Between a damper rod and the lower mounting eye of a scooter's shock absorber sits a coupling that also takes the spring's thrust, up to 4,000 N in compression, and up to 3,400 N of pull from the rod in rebound. From its upper face, against which a lock nut on the rod is jammed, the rod enters with 15 mm of M12x1.25 thread and a 10.4 mm nose that must bottom at 22 mm; a loose spring seat with a 24 mm bore has to be centred and stopped with its lower face at 8.5 mm; and at 52.5 mm a second lock nut closes on the eye's M14x1.5 shank, which enters by 17 mm. It must be held by a spanner during assembly, it faces salt spray, and 30,000 are needed a year.

All its working surfaces share one axis, so it is turned from 6061-T6 bar, milled only for the flats, and anodised.

The upper end is a 23.94 mm pilot that centres the seat. A 36 mm flange stops the seat at 8.5 mm, and a cone from 32 down to 21 mm carries the thrust into the shank without a thin, bending collar.

The rod's hole is tapped 19.5 mm deep and ends at 22 mm, so the nose lands on its floor before the thread runs out. The eye's hole is tapped 21.5 mm deep, 4.5 mm past the shank. The two holes stay separate, with 2.75 mm left at the drill point.

Flats 19 mm apart and 12 mm long take the spanner. This is also the thinnest section: about 180 mm² round the M14 thread, or 4,000 / 180 = 22 MPa.

CAD program (CadQuery, mm):

```python
"""Extension. z = 0 is the upper face, and z runs down toward the eye, so the model stands upside down."""

import cadquery as cq

PLAY = 0.06  # of a slip fit, off the shaft
DRILL_POINT = 0.3  # height of a 118 degree point, in diameters
PITCH = 1.5
ROD = 12
END_PITCH = 1.25
NUT_X = 238.5
NUT_H = 6
SEAT_X = 245.5
SEAT_H = 7.5
PILOT_D = 24
FLANGE_D, FLANGE_T, NECK_D, NECK_L, SHANK_D, SHANK_END = 36, 2, 32, 7.5, 21, 297
FLATS, FLATS_L, EYE_THREAD = 19, 12, 14
ROD_HOLE = 22
ROD_TAP = 19.5
EYE_HOLE = 24
EYE_TAP = 21.5
EXTENSION_X = NUT_X + NUT_H
EXTENSION_L = SHANK_END - EXTENSION_X
PILOT_L = SEAT_X + SEAT_H - EXTENSION_X


def turned(*points):
    """Revolves a polygon of (diameter, z) about the z axis."""
    section = cq.Workplane("XZ").polyline([(d / 2, z) for d, z in points]).close()
    return section.revolve(360, (0, 0), (0, 1))


def drilled(d, z0, z1):
    """A blind hole from z0, full size to z1, with the drill's point beyond."""
    tip = z1 + DRILL_POINT * d * (1 if z1 > z0 else -1)
    return turned((0, z0), (d, z0), (d, z1), (0, tip))


def rims(part, *places):
    """The circular edges about the z axis at each (diameter, z)."""
    return part.edges("%CIRCLE").filter(
        lambda e: any(abs(2 * e.radius() - d) < 1e-3 and (e.Center() - cq.Vector(0, 0, z)).Length < 1e-3 for d, z in places)
    )


neck = PILOT_L + FLANGE_T
extension = turned(
    (0, 0),
    (PILOT_D - PLAY, 0),
    (PILOT_D - PLAY, PILOT_L),
    (FLANGE_D, PILOT_L),
    (FLANGE_D, neck),
    (NECK_D, neck),
    (SHANK_D, neck + NECK_L),
    (SHANK_D, EXTENSION_L),
    (0, EXTENSION_L),
)
extension = rims(extension, (SHANK_D, neck + NECK_L)).fillet(3)
extension = rims(extension, (PILOT_D - PLAY, 0), (SHANK_D, EXTENSION_L)).chamfer(0.5)

extension = (
    extension
    .faces("<Z").workplane().hole(ROD - END_PITCH, ROD_HOLE)
    .faces("<Z").workplane().hole(ROD, ROD_TAP)
    .cut(drilled(EYE_THREAD - PITCH, EXTENSION_L, EXTENSION_L - EYE_HOLE))
    .faces(">Z").workplane().hole(EYE_THREAD, EYE_TAP)
)

flats = (
    cq.Workplane("XY", origin=(0, 0, EXTENSION_L))
    .pushPoints([(side * (FLATS + 5) / 2, 0) for side in (-1, 1)])
    .box(5, SHANK_D, 2 * FLATS_L)
)

result = extension.cut(flats)
```
